Three topping dispensers stand side by side in a kiosk, and all must drop into one cup. This part, with a flat back plate that already exists, leads nuts and crumbs there.

Datum: the front face of the back plate, and the middle dispenser's axis.

- Outlets are 44 mm across, at 70 mm spacing, and throw forward over the plate's top edge, which is 27 mm below the axis.
- The plate narrows downward and ends 116 mm below the axis.
- The cup's centre is 20.6 mm in front of the plate. Its rim is 80 mm across and 193 mm below the axis; ice cream may heap 50 mm above it.
- Slopes of at least 40°, so that dry pieces slide.
- Food contact, washed often. 300 a year.

With the back given, I need a front and two sides, and one folded sheet makes all three. The front is 205 mm wide, 202 mm inside, so it spans the outer outlets, whose edges lie at 92 mm. It rises 27 mm above their axis to stop pieces thrown forward.

Below, the sides run in at 43°, just steeper than asked, to a mouth about 39 mm wide and 43 mm deep. That lies well inside the 80 mm rim, with its middle less than 1 mm off the cup's. The mouth's sides end 115 mm below the axis, 28 mm clear of the highest heap.

The sheet is 1.2 mm stainless 304, laser-cut with four side flaps that fold back and weld to the plate. It is open at top and bottom, so a brush goes straight through.

On each side, the upright and the sloping flap start from the same corner of the front, at y = -4. An upright flap that started 2 mm higher would leave a slot about 3 mm wide and 43 mm long, and crumbs could fall out there beside the cup. The flaps still part in a V, 1 mm wide inside and 2 mm outside. Both seams are therefore welded shut with filler rod, over a copper bar held inside, and ground smooth.

The part in CadQuery (millimetres):

```python
"""Funnel. x = 0 is at the middle dispenser's axis; y points up, from 33 below that axis; z points forward, from the front sheet's inner face, 42.8 in front of the back plate."""

import math
import cadquery as cq

FUNNEL_W = 200
FUNNEL_MOUTH = 36
FUNNEL_H = 80
FUNNEL_D = 44
FUNNEL_T = 1.2


def flange(a, b, t, height):
    """A flange on the edge a to b of a sheet that lies from z = 0 to t; it leaves to the right of that edge. height: from the outer corner."""
    x, y = b[0] - a[0], b[1] - a[1]
    return (
        cq.Workplane(cq.Plane(origin=(*a, 0), xDir=(y, -x, 0), normal=(-x, -y, 0)))
        .moveTo(-1, 0)
        .lineTo(0, 0)
        .tangentArcPoint((t, -t), relative=False)
        .lineTo(t, t - height)
        .lineTo(2 * t, t - height)
        .lineTo(2 * t, -t)
        .tangentArcPoint((0, t), relative=False)
        .lineTo(-1, t)
        .close()
        .extrude(-math.hypot(x, y))
    )


w, m = FUNNEL_W / 2, FUNNEL_MOUTH / 2
outline = [(m, -FUNNEL_H), (w, -4), (w, 60), (-w, 60), (-w, -4), (-m, -FUNNEL_H)]
funnel = cq.Workplane("XY").polyline(outline).close().extrude(FUNNEL_T)
# Upright and sloping flaps start from the same corners; the welds that close the seams between them are not drawn
for a, b in (outline[:2], outline[1:3], outline[3:5], outline[4:]):
    funnel = funnel.union(flange(a, b, FUNNEL_T, FUNNEL_D))

result = funnel
```
